Design the end piece that joins an actuator's rod to the machine it moves. The force is 6,800 N in motion and 8,800 N at rest, push or pull, with no side load. It works outdoors, in water jets and at -30 to 65 °C.

All distances are from the centre of the machine's pin.

- Pin: 12 mm, across the rod's axis, in a clevis 31 mm wide with its floor 20 mm away. The piece must swing freely there.
- Rod: tube 28 mm outside, its end face 16 mm behind the pin. Inside it are 3.2 mm of plain bore, 25.1 mm across, then M25 x 1 to a depth of 19 mm.
- The joint must be sealed; a 22.5 x 1.5 mm O-ring is at hand.
- Fully retracted, the end of an M10 screw comes to 27 mm behind the pin, with a nut's crown up to 15 mm across just behind it.

Everything here is round about the rod's axis except the pin's hole, so the eye is turned from C45 bar, cross-drilled and zinc plated.

The body keeps the rod's 28 mm, which fits the clevis with 1.5 mm each side. It ends 14 mm past the pin with a 3 mm chamfer, so its corners swing within 17.8 mm. The hole is 12.2 mm. Across it 285 mm² remain, and 8,800 N gives 31 MPa.

A 13 mm spigot with M25 x 1 enters the rod, and the shoulder seats on the rod's end. Next to the shoulder a groove, 22.7 mm across and 2.5 wide, holds the O-ring in the rod's plain mouth.

The spigot ends 29 mm behind the pin, where the screw's tip would strike it. A 16.5 mm recess lets the tip in. The thinnest section lies between recess and groove: 191 mm², or 46 MPa at 8,800 N.

The model, in CadQuery:

```python
"""Front eye."""

import cadquery as cq

PINS = 500  # pin distance, retracted
PIN_HOLE = 12.2  # for the clevis's 12 mm pin
ROD_D = 28
ROD_THREAD = (25, 1)
ROD_END_AT = 484
SPIGOT_L = 13
FRONT_EYE_END = 14
SHOULDER = ROD_END_AT - PINS  # the front eye's origin is its pin
EYE_GROOVE = (22.7, SHOULDER - 2.5, 2.5)
EYE_RECESS = (16.5, 11)  # for the screw's tip and its lock nut: diameter, depth


def groove(size):
    """Ring that cuts a turned groove of size (diameter, place, width)."""
    d, z, width = size
    return cq.Workplane("XY", origin=(0, 0, z)).circle(d / 2 + 5).circle(d / 2).extrude(width)


def drilled(d, start, depth):
    """Blind hole up along Z, with the drill's point beyond depth."""
    return (
        cq.Workplane("XZ", origin=(0, 0, start))
        .polyline([(0, 0), (d / 2, 0), (d / 2, depth), (0, depth + 0.3 * d)])
        .close()
        .revolve(360, (0, 0), (0, 1))
    )


spigot = (
    cq.Workplane("XY", origin=(0, 0, SHOULDER - SPIGOT_L))
    .circle(ROD_THREAD[0] / 2)
    .extrude(SPIGOT_L)
    .faces("<Z")
    .chamfer(0.7)
)

eye = (
    cq.Workplane("XY", origin=(0, 0, SHOULDER))
    .circle(ROD_D / 2)
    .extrude(FRONT_EYE_END - SHOULDER)
    .faces("<Z")
    .chamfer(0.3)
    .faces(">Z")
    .chamfer(3)
    .union(spigot)
    .cut(groove(EYE_GROOVE))
    .cut(drilled(EYE_RECESS[0], SHOULDER - SPIGOT_L, EYE_RECESS[1]))
    .cut(cq.Workplane("XZ").circle(PIN_HOLE / 2).extrude(ROD_D, both=True))
)

result = eye
```
